The thumb presses a pipette's plunger through this cap, which closes the top of the button and covers the nut inside. Staff take it off to calibrate the instrument, then fit it again, with no more than a small blade.

The button's recess is 1.5 mm deep. Measured up from its floor, it is 13.0 mm across from 1.0 mm to the top, and widens below to 13.4 mm from 0.65 mm down to the floor. In the middle of the floor is an 11 mm hole; the stud in it ends 5.7 mm down.

The cap must feel smooth under the thumb all day and withstand a 30 N push. It is wiped with 70% ethanol. It mustn't fall out when the pipette is turned over. Plan for 20,000 a year.

A cap that snaps in and comes out again needs a tough plastic, so this is a polycarbonate moulding.

It is a disc of 12.8 mm, 0.1 mm clear of the recess all round. Two nubs, each 20° long, measure 13.34 mm across. They squeeze past the 13.0 mm mouth by 0.17 mm a side and open out in the wider groove below. Two short nubs yield more easily than a full ring would. They are widest 0.6 mm up, where the mould parts, so neither half has an undercut.

A notch 2 mm wide, midway between the nubs, admits the blade. At 0.5 mm deep all the way down, it would give the blade nothing to lift: it would stop 0.4 mm short of the 11 mm hole, and the cap would lie flat on the floor between. So the notch's inner wall is sloped, from 0.5 mm deep, level with the button's top, to 1.5 mm at the underside. It opens 0.6 mm into the hole, and a blade 0.4 mm thick can slide down the slope and under the cap. The notch isn't 1.5 mm deep at the top too, as its edge would then stand 0.18 mm above the button's top, where the thumb would catch it. As it only widens downward, the mould's lower half can form all of it without an undercut.

The top is domed, from 1.3 mm at the rim to 2.2 mm in the middle. The rim lies 0.2 mm below the button's top, so the thumb doesn't catch its edge. With 30 N spread over the 11 mm hole, the middle sees about 3 × 3.37 × 30 / (8π × 2.2²) = 2.5 MPa.

The part in OpenSCAD (millimetres):

```openscad
// Button cap.

$fn = 96;

CAP_R = 6.5;

r = CAP_R - 0.1;
edge_h = 1.3;
top_h = 2.2;

// dome: an arc that is level at the axis and ends on the rim
rise = top_h - edge_h;
dome_r = (r * r + rise * rise) / (2 * rise);
dome_a = asin(r / dome_r);
dome_steps = 24;

// Revolves an outline of (radius, z) about Z.
module turned(profile, start = 0, arc = 360) {
    rotate([0, 0, start])
        rotate_extrude(angle = arc)
            polygon(profile);
}

difference() {
    union() {
        turned(concat(
            [[0, 0], [r, 0]],
            [for (i = [dome_steps : -1 : 0])
                let (a = dome_a * i / dome_steps)
                [dome_r * sin(a), top_h - dome_r * (1 - cos(a))]]
        ));
        for (start = [80, 260])  // nubs that snap into the button
            turned([[r - 0.5, 0], [r, 0], [r + 0.27, 0.6], [r, 1.05], [r - 0.5, 1.05]],
                   start = start, arc = 20);
    }
    rotate([90, 0, 0])  // notch to prise it out by: 0.5 deep at the button's top (z = 1.5), 1.5 at the underside
        linear_extrude(height = 2, center = true)
            polygon([[-r - 0.5, -1.5], [-r + 2.5, -1.5], [-r - 0.5, 3]]);
}
```
